- Rear body of a three-pole 660 V, 250 A circuit breaker. Carries all pieces, separates the poles, withstands arc heat and gas.
- Datum: middle pole (x), lower end (z), panel face (d); mm. Poles: x 0, ±75.
- Panel: M6, x ±37.5, z 12/362.
- Per pole: bars, rear d 21, z 8–152 (30 wide) and 241–364 (50 wide); M10 nuts z 23/349; M5 z 43/311/328, and x ±4.9, z 144.
- Shafts: Ø19 z 162, d 52; Ø10 z 122, d 50.
- Mechanism: M5 x ±38, z 138/219, d 42.5.
- Chute walls: x ±25.3–27.8, z 250–301, d 18–91.
- Transformers: z 59–79, rear d 11.
- Sheets 1.5 thick: 46 wide z 4/371; 55 wide z 319.5.
- Covers, d 75: M5 (x/z) ±41/102.5, ±37.5/290, ±37.5/308, ±104.5/63.5.
- Setting unit, d 113.8: M5 ±37.5/33, rests ±37.5/82.
- Solenoid, d 70: M5 56.5/233, 98.5/221.
- Cable clips, d 86: M5 ±37.5/62.
- 6,000 yearly.

The body must insulate, stand arc heat and hold 33 M5 screws. I compression-mould it in glass-filled polyester (BMC), with pressed-in brass inserts, since moulded threads would wear.

Everything opens to the front or back, so the mould needs no slides. The shafts lie in open slots. Walls between the poles are 6.4 mm at the floor and taper to 4.9 mm at the joint. Ribs 2 mm thick stand 5 mm above the joint between the arc chambers, so hot gas finds no straight gap to the next pole.

The decks under the bars are 7 mm thick and cored from behind; solid they would be 21 mm. Hexagonal pockets keep the M10 nuts from turning. Draft is 0.6 degrees, and 3 degrees where the mould halves shut on each other at the conductor entries. Inside corners are rounded to 2 mm, while screw seats stay flat.

The model, in build123d:

```python
"""Base. x across from the middle pole, z up from the lower end, y from the breaker's front face to the back: the panel face is y = 142, so d = 142 - y."""

from math import cos, radians, sin, tan
from build123d import *
from build123d.topology import topo_explore_connected_faces

HALF, HEIGHT, SEAM, BACK = 112.5, 375, 67, 142
PITCH = 75
POLES = (-PITCH, 0, PITCH)
SIDES = (-1, 1)
DRAFT = 0.6  # on all moulded walls
SHUT_OFF = 3  # the draft of openings in which the mould's halves shut on each other
CORNER = 2  # radius of the case's inside corners
WALL = 5
END_WALL = 10
THIN_WALL = 4
NOTCH_WALL = 4.5
PLAY = 0.2
FLOOR = BACK - WALL
LOWER_SEAM = 95
HOOD_SEAM = 301
FOOT_BEVEL, HEAD_BEVEL = [(107, 0), (HALF, 14)], [(HALF, 360), (108, HEIGHT)]
BASE_STEPS = [(HALF, 27), (111, 27), (111, 60), (HALF, 60), (HALF, 105), (108.5, 110), (108.5, 210), (111, 210), (111, 348), (HALF, 348)]
BASE_INSIDE = 104.5
PARTITION, PARTITION_ROOT = PITCH / 2, 6.4  # walls between the poles
LAP = 5
LAP_T = 2
SPIGOT_D = 10.5
BAY_X, BAY_Z, LEDGE_X = 48.5, (102, 230), (30.4, 48.3)  # the walls step outward round the mechanism
LEDGE_CORES, LEDGE_CORE_D = [(s * 40, 222) for s in SIDES], 9  # cored from behind, where the frame's ledges meet these steps
MOUNT_Z, MOUNT_HOLE, MOUNT_WELL, MOUNT_SEAT, MOUNT_HALF = (12, 362), 6.9, 14, 130, 15  # four M6 panel screws
OPENING, OPENING_END = 42, 130  # conductor entries, this wide at the seam
HOOD_NOTCH = (20.5, 25)
FOOT_NOTCH = (24, 22)
COVER_SCREWS = [(s * x, z) for x, z in ((41, 102.5), (PARTITION, 290)) for s in SIDES]
HOOD_SCREWS = [(s * PARTITION, 308) for s in SIDES]
LOWER_SCREWS = [(s * 104.5, 63.5) for s in SIDES]
M5_CLEAR = 5.5
INSERT_D, INSERT_L, PILLAR_D = 7, 10, 13
TRAY_SCREWS, TRAY_RESTS = [[(s * PARTITION, z) for s in SIDES] for z in (33, 82)]  # the unit stands on posts of the base
TRAY_FLOOR = 26
TRAY_T = 2.2
BAR_Y = 116
BAR_T = 5
NECK_HALF = 12.5
DECK = BAR_Y + BAR_T
LINE_Z, LOAD_Z = (241, 364), (8, 152)
TERMINAL_HOLE, TERMINAL_END = 11, 15  # single-bolt pad for a cable lug M10 or a 30 mm bar
TERMINAL_Z = (LOAD_Z[0] + TERMINAL_END, LINE_Z[1] - TERMINAL_END)
LINE_SCREWS = (311, 328)
LOAD_SCREW = 43
BRAID_PAD = (2 * NECK_HALF, 14)
BRAID_PAD_Z = 144
PAD_HOLES = [(s * 4.9, BRAID_PAD_Z) for s in SIDES]
DECK_Z, DECK_T, NUT_BOSS, NUT_POCKET = (50, 238), 7, 27, 19
NUT = (10, 16, 8.4)
SHIELD_HALF = 23
SHIELD_T = 1.5
SHIELD_IN = 4
BAFFLE_HALF, BAFFLE_Z = 27.5, sum(LINE_SCREWS) / 2
CHUTE_HALF, CHUTE_WALL, CHUTE_Y, CHUTE_Z = 25.3, 2.5, (51, 124), (250, 301)
CORE_Z, CORE_STACK, CORE_LIMB, CORE_WINDOW, CORE_Y = 59, 20, 8, 14, (78, 123)
PIVOT_Y, PIVOT_Z = 52, 184
SHEET = 2.5
CROSSBAR = (-22, -38)
CROSSBAR_D = 19
TRIP_BAR = (-62, -40)
TRIP_BAR_D = 10
FRAME_X = 26
FRAME_BACK = -42
FEET_U = (-46, 35)
FOOT_HALF = 7
FOOT_SCREW_X = 38
FRAME_PLAY, SADDLE_T = 0.6, 6.5  # the frame stays clear of shafts and saddles
FOOT_V = FRAME_BACK - 0.5 - 2 * SHEET
BRACKET_Y, BRACKET_SCREWS = 72, [(56.5, 233), (98.5, 221)]  # both posts stand beyond the bows of the braids
CLAMP_Y = 56
CLAMP_Z = 62
CLAMP_SCREWS = [(s * PARTITION, CLAMP_Z) for s in SIDES]


def turned(point, angle, about=(0, 0)):
    """The point turned about the origin, then moved to about."""
    c, s = cos(radians(angle)), sin(radians(angle))
    return (about[0] + c * point[0] - s * point[1], about[1] + s * point[0] + c * point[1], *point[2:])


def both_sides(half):
    """A whole outline from its right half."""
    return [*half, *[(-c[0], *c[1:]) for c in reversed(half)]]


def rect(x0, x1, y0, y1, r=0):
    return [(x0, y0, r), (x1, y0, r), (x1, y1, r), (x0, y1, r)]


def centred(x, y, w, h, r=0):
    return rect(x - w / 2, x + w / 2, y - h / 2, y + h / 2, r)


CUT = Mode.SUBTRACT
UP = (Align.CENTER, Align.CENTER, Align.MIN)


def profile(corners, plane=Plane.XY):
    """A face from corners (x, y) or (x, y, radius), whose normal is the plane's."""
    with BuildSketch() as sketch:
        with BuildLine():
            FilletPolyline([c[:2] for c in corners], radius=[(*c, 0)[2] for c in corners], close=True)
        make_face()
    face = sketch.face()
    return plane.location * (face if face.normal_at().Z > 0 else -face)


def drafted(corners, y0, y1, draft=DRAFT):
    """An outline in (x, z) at y0, drawn to y1 and narrowing by its draft."""
    plane = Plane.XZ.offset(-y0)
    solid = Solid.extrude(profile(corners, plane), (0, y1 - y0, 0))
    walls = solid.faces().filter_by(Axis.Y, reverse=True)
    return solid.draft(walls, plane, draft if y1 < y0 else -draft) if draft else solid


def prism(corners, y0, y1, mode=Mode.ADD, draft=DRAFT):
    add(drafted(corners, y0, y1, draft), mode=mode)


def posts(places, d, y0, y1, mode=Mode.ADD, draft=DRAFT):
    """Round bosses or cored holes at (x, z), d across at y0 and narrowing to y1."""
    with Locations(*[Location((x, y0, z), (90 if y1 < y0 else -90, 0, 0)) for x, z, *_ in places]):
        h = abs(y1 - y0)
        return Cone(d / 2, d / 2 - h * tan(radians(draft)), h, align=UP, mode=mode) if draft else Cylinder(d / 2, h, align=UP, mode=mode)


def inside_corner(edge):
    normals = [Face(face).normal_at(edge @ 0.5) for face in topo_explore_connected_faces(edge)]
    return normals[0].get_angle(normals[-1]) > 10 and edge.is_interior


def round_inside(edges, radius=CORNER):
    fillet([edge for edge in edges if inside_corner(edge)], radius)


def insert_holes(places, y):
    """Seats for inserts from y on, 0.2 tight at the floor, with room for the screw's tip."""
    posts(places, INSERT_D, y, y + INSERT_L, CUT)
    posts(places, M5_CLEAR + 0.2, y, y + INSERT_L + 2.5, CUT)


def partitions(y0, y1):
    """The two walls between the poles with their steps round the mechanism; in the cover they begin beside it."""
    t = PARTITION_ROOT / 2
    step = lambda k: [(BAY_X + k * t, BAY_Z[1] + k * t), (PARTITION + k * t, BAY_Z[1] + k * t)]
    if y0 > SEAM:
        edge = lambda k: [(PARTITION + k * t, END_WALL / 2), (PARTITION + k * t, BAY_Z[0] - k * t), (BAY_X + k * t, BAY_Z[0] - k * t), *step(k), (PARTITION + k * t, HEIGHT - END_WALL / 2)]
    else:
        edge = lambda k: [(BAY_X + k * t, LOWER_SEAM + 2), *step(k), (PARTITION + k * t, HOOD_SEAM - 3)]
    for s in SIDES:
        prism([(s * x, z) for x, z in edge(1) + edge(-1)[::-1]], y0, y1)


def at_poles(heights):
    return [(x, z) for x in POLES for z in heights]


def depth(point):
    """(y, z) of a point of the mechanism."""
    return PIVOT_Y - point[1], PIVOT_Z + point[0]


MOUNTS = [(s * PARTITION, z) for s in SIDES for z in MOUNT_Z]
FRAME_SCREWS = [(s * FOOT_SCREW_X, PIVOT_Z + u) for s in SIDES for u in FEET_U]
FOOT_Y = PIVOT_Y - FOOT_V
CASE_SCREWS = COVER_SCREWS + HOOD_SCREWS + LOWER_SCREWS
ARC_SCREWS = COVER_SCREWS[2:] + HOOD_SCREWS
BAR_SCREWS = at_poles((LOAD_SCREW, *LINE_SCREWS))
PAD_SCREWS = [(pole + x, z) for pole in POLES for x, z in PAD_HOLES]
INSERTS = [(CASE_SCREWS, SEAM), (BAR_SCREWS + PAD_SCREWS, DECK), (FRAME_SCREWS, FOOT_Y), (BRACKET_SCREWS, BRACKET_Y), (TRAY_SCREWS, TRAY_FLOOR + TRAY_T), (CLAMP_SCREWS, CLAMP_Y)]  # places, y of the mouth
SHAFTS = ((CROSSBAR, CROSSBAR_D), (TRIP_BAR, TRIP_BAR_D))


def seam_ribs(play):
    return [drafted(rect(s * PARTITION - LAP_T / 2 - play, s * PARTITION + LAP_T / 2 + play, DECK_Z[1] - play, HEIGHT - HOOD_NOTCH[1] - 2 + play), SEAM, SEAM - LAP - play, SHUT_OFF) for s in SIDES]


def seam_tongues(play=0, mode=Mode.ADD):
    """They stand on the base between the arc chambers and round the screws there; with play, their grooves in the covers."""
    add(seam_ribs(play), mode=mode)
    posts(ARC_SCREWS, SPIGOT_D + 2 * play, SEAM, SEAM - LAP - play, mode)


def conductor_entry(x, end):
    return drafted(centred(x, end, OPENING, 2 * END_WALL + 1.6), SEAM, OPENING_END, SHUT_OFF)


with BuildPart() as base:
    prism(both_sides(FOOT_BEVEL + BASE_STEPS + HEAD_BEVEL), SEAM, BACK)
    outside = base.edges()
    prism(rect(-BASE_INSIDE, BASE_INSIDE, END_WALL, HEIGHT - END_WALL), SEAM, DECK, CUT)
    prism(rect(-BASE_INSIDE, BASE_INSIDE, DECK_Z[0] - 0.6, DECK_Z[1] + 0.6), SEAM, FLOOR, CUT)
    partitions(FLOOR, SEAM)
    posts(COVER_SCREWS + HOOD_SCREWS, PILLAR_D + 1.5, FLOOR, SEAM)
    posts([(x - s * 0.5, z) for s, (x, z) in zip(SIDES, LOWER_SCREWS)], PILLAR_D, FLOOR, SEAM)
    for s in SIDES:  # blocks that shut the covers' notches
        for z0, z1 in ((END_WALL / 2, FOOT_NOTCH[1] + NOTCH_WALL), (HEIGHT - HOOD_NOTCH[1] - NOTCH_WALL, HEIGHT - END_WALL / 2)):
            prism(rect(s * PARTITION - MOUNT_HALF, s * PARTITION + MOUNT_HALF, z0, z1), FLOOR, SEAM)
    for x, z in TRAY_SCREWS:
        half = PILLAR_D / 2 + 1
        prism(rect(x - half, x + half, END_WALL, z + half, half - 0.5), FLOOR, SEAM)
    posts(TRAY_SCREWS, PILLAR_D, SEAM, TRAY_FLOOR + TRAY_T)
    posts(TRAY_RESTS, PILLAR_D + 1.5, FLOOR, TRAY_FLOOR + TRAY_T)
    posts(BRACKET_SCREWS, PILLAR_D + 1.5, FLOOR, BRACKET_Y)
    posts(CLAMP_SCREWS, PILLAR_D + 1.5, FLOOR, CLAMP_Y)
    for x in POLES:
        prism(centred(x, BRAID_PAD_Z, *BRAID_PAD), FLOOR, DECK)
        for s in SIDES:  # ribs for the arc baffle
            prism(rect(x + s * (BAFFLE_HALF - 3), x + s * (PARTITION if abs(x + s) < PITCH else BAFFLE_HALF + 4), BAFFLE_Z - 7, BAFFLE_Z + 5), DECK, SEAM)
    for x, z in FRAME_SCREWS:  # ledges for the frame's feet
        prism(rect(*[edge if x > 0 else -edge for edge in LEDGE_X], z - FOOT_HALF, z + FOOT_HALF + WALL * (z > PIVOT_Z)), FLOOR, FOOT_Y)
    for s in SIDES:  # saddles on a rib behind each side plate take the thrust of links and latch
        x = s * (FRAME_X + SHEET)
        prism(rect(x - SADDLE_T / 2, x + SADDLE_T / 2, depth(TRIP_BAR)[1], depth(CROSSBAR)[1]), FLOOR, FOOT_Y)
        for point, d in SHAFTS:
            prism(centred(x, depth(point)[1], SADDLE_T, d + 5), FLOOR, PIVOT_Y - FRAME_BACK + FRAME_PLAY)
    for x in POLES:  # seats of the transformers
        prism(centred(x, CORE_Z + CORE_STACK / 2, 2 * CORE_WINDOW, CORE_STACK), FLOOR, CORE_Y[1] + CORE_LIMB)
    for z0, z1 in ((END_WALL + THIN_WALL, DECK_Z[0] - WALL), (DECK_Z[1] + WALL, HEIGHT - END_WALL - THIN_WALL)):  # the decks are cored from behind
        prism(rect(-BASE_INSIDE, BASE_INSIDE, z0, z1), BACK, DECK + DECK_T, CUT)
    posts(at_poles(TERMINAL_Z), NUT_BOSS, DECK + DECK_T - 1, BACK)
    posts(MOUNTS, MOUNT_WELL + 6, DECK + DECK_T - 1, BACK)
    round_inside(edge for edge in base.edges() - outside if round(edge.center().Y, 2) not in (SEAM, BRACKET_Y, FOOT_Y))  # the seats stay flat
    posts(BAR_SCREWS, PILLAR_D, DECK + DECK_T - 1, FLOOR)
    pockets = []
    for x in POLES:
        for end, way in ((0, 1), (HEIGHT, -1)):  # conductor entry, with a groove for its shield
            pockets += [conductor_entry(x, end), drafted(centred(x, end, OPENING, 2 * (END_WALL + CORNER + THIN_WALL)), SEAM, DECK, SHUT_OFF),
                        drafted(centred(x, end + way * SHIELD_IN, 2 * SHIELD_HALF + 1.6, SHIELD_T + 1.5), SEAM, OPENING_END)]
        pockets.append(drafted(centred(x, BAFFLE_Z, 2 * BAFFLE_HALF + 1.6, SHIELD_T + 1.5), SEAM, DECK))
        for s in SIDES:  # grooves for the chute's walls
            pockets.append(drafted(rect(x + s * (CHUTE_HALF - PLAY), x + s * (CHUTE_HALF + CHUTE_WALL + PLAY), CHUTE_Z[0] - PLAY, CHUTE_Z[1] + PLAY), DECK - CORNER, CHUTE_Y[1]))
        for z in TERMINAL_Z:  # captive M10 nut
            pockets.append(drafted([turned((NUT_POCKET / 2, 0), 60 * k, (x, z)) for k in range(6)], DECK, DECK + NUT[2] + PLAY))
    add(pockets, mode=CUT)
    for point, d in SHAFTS:  # open bearings in the walls
        y, z = depth(point)
        r, lean = d / 2 + PLAY, (y - SEAM) * tan(radians(2 * DRAFT))
        extrude(profile([(SEAM, z - r - lean, 0), (y + r, z - r + 0.1, r - 0.2), (y + r, z + r - 0.1, r - 0.2), (SEAM, z + r + lean, 0)], Plane.YZ), BAY_X + 3.3, both=True, mode=CUT)
    posts(at_poles(TERMINAL_Z), TERMINAL_HOLE, DECK, FLOOR + 1, CUT)
    posts(LEDGE_CORES, LEDGE_CORE_D, BACK, BAR_Y, CUT)
    posts(MOUNTS, MOUNT_WELL, SEAM, MOUNT_SEAT, CUT)
    posts(MOUNTS, MOUNT_HOLE, MOUNT_SEAT, BACK, CUT)
    seam_tongues()
    posts(ARC_SCREWS, INSERT_D + 0.4, SEAM - LAP, SEAM, CUT)
    for places, y in INSERTS:
        insert_holes(places, y)

result = base.part
```
